We need a holder for a rod antenna on a 35 mm aluminium tube with a thin wall. The tube is an aircraft arm under bending load, so it mustn't be drilled here.

The antenna has an M6 stud, 13.5 mm long, that runs parallel to the tube above it. A thin nut, 10 mm across flats and 3 mm thick, goes on the stud's far end and sets the rod's tilt. From the stud an elbow leads to the rod, 9.2 mm thick at the elbow and 122 mm long. The rod lies across the tube, level or tilted by up to 13°, and must not touch it. On one arm, where the tilt is 13°, a joint's sleeve, 38.5 mm in diameter, sits round the tube under the rod, and the rod must clear that too. The antenna weighs 14 g.

The holder has to slide on from the tube's end and stay put under rotor vibration, in rain and dust. 400 a year.

As the tube can't be drilled, I grip it with a slit ring, milled from 6061-T6. It is bored 35.15 mm, 39.5 mm outside and 9 mm wide. Below, two lugs with a 2 mm slit between them are drawn together by one M3 screw: clearance in the near lug, thread in the far one, so there is no loose nut. Threadlocker keeps this screw, and the thin nut on the stud, from shaking loose.

On top a boss 10 mm wide carries the stud in a 6.4 mm hole, 26 mm above the tube's axis. At that height the rod's thickest part clears the tube by 26 - 4.6 - 17.5 = 3.9 mm when level and by 3.2 mm at 13°, and the nut's corners clear it by 2.7 mm. Over the joint's sleeve the gap is smallest: 26 × cos 13° - 4.6 - 19.25 = 1.5 mm, which still keeps the rod off it. The 9 mm width leaves 4.5 mm of stud, enough for the 3 mm nut.

Boss and lugs run into the ring with 1.6 mm radii, which spare the thin ring a notch. The load is tiny, so nothing needs to be thicker. The part is tumbled and anodised black.

The part in CadQuery (millimetres):

```python
"""Antenna clamp."""

import math
import cadquery as cq

TUBE_D = 35
SLIP = 0.15  # play of a tube in its clamp or socket
LEAD_IN = 0.4  # chamfer at the mouth of a seat
CLEAR = {2.5: 2.9, 3: 3.4, 4: 4.5, 6: 6.4}
RING_D, RING_W, RING_LUG, RING_SLIT, RING_CORNER = 39.5, 9, 10, 2, 1.6
ROD_Z = 26
ROD_BOSS_Z = 31
ROD_LUG_Z = -31
ROD_STUD = 6
ROD_PINCH_Z = ROD_LUG_Z + 4.5


def pinch(x, z, width):
    """Clearance through the near lug, M3 through the far one."""
    middle = cq.Workplane("XZ", origin=(x, 0, z))
    near = middle.circle(CLEAR[3] / 2).extrude(width / 2)
    far = middle.circle(3 / 2).extrude(-(width / 2 + 1))
    return near.union(far)


def ribbed_ring(d, width, top, bottom, corner):
    """A disc with ribs above and below, blended in."""
    root_z = math.sqrt(d * d - width * width) / 2
    ribs = (
        cq.Workplane("YZ")
        .center(0, (top + bottom) / 2)
        .rect(width, top - bottom)
        .extrude(RING_W / 2, both=True)
    )
    return (
        cq.Workplane("YZ")
        .circle(d / 2)
        .extrude(RING_W / 2, both=True)
        .union(ribs)
        .edges("|X")
        .filter(lambda e: abs(abs(e.Center().z) - root_z) < 0.01)
        .fillet(corner)
    )


clamp = ribbed_ring(RING_D, RING_LUG, ROD_BOSS_Z, ROD_LUG_Z, RING_CORNER)

# tube seat with its lead-in
clamp = (
    clamp.cut(cq.Workplane("YZ").circle((TUBE_D + SLIP) / 2).extrude(RING_W, both=True))
    .faces(">X")
    .edges(cq.selectors.NearestToPointSelector((RING_W / 2, 0, 0)))
    .chamfer(LEAD_IN)
)

# slit, pinch screw and rod stud
slit = cq.Workplane("XY").box(2 * RING_W, RING_SLIT, 40, centered=(True, True, False)).translate((0, 0, -40))
stud = cq.Workplane("YZ").center(0, ROD_Z).circle(CLEAR[ROD_STUD] / 2).extrude(RING_W, both=True)
clamp = clamp.cut(slit).cut(pinch(0, ROD_PINCH_Z, RING_LUG)).cut(stud)

result = clamp
```
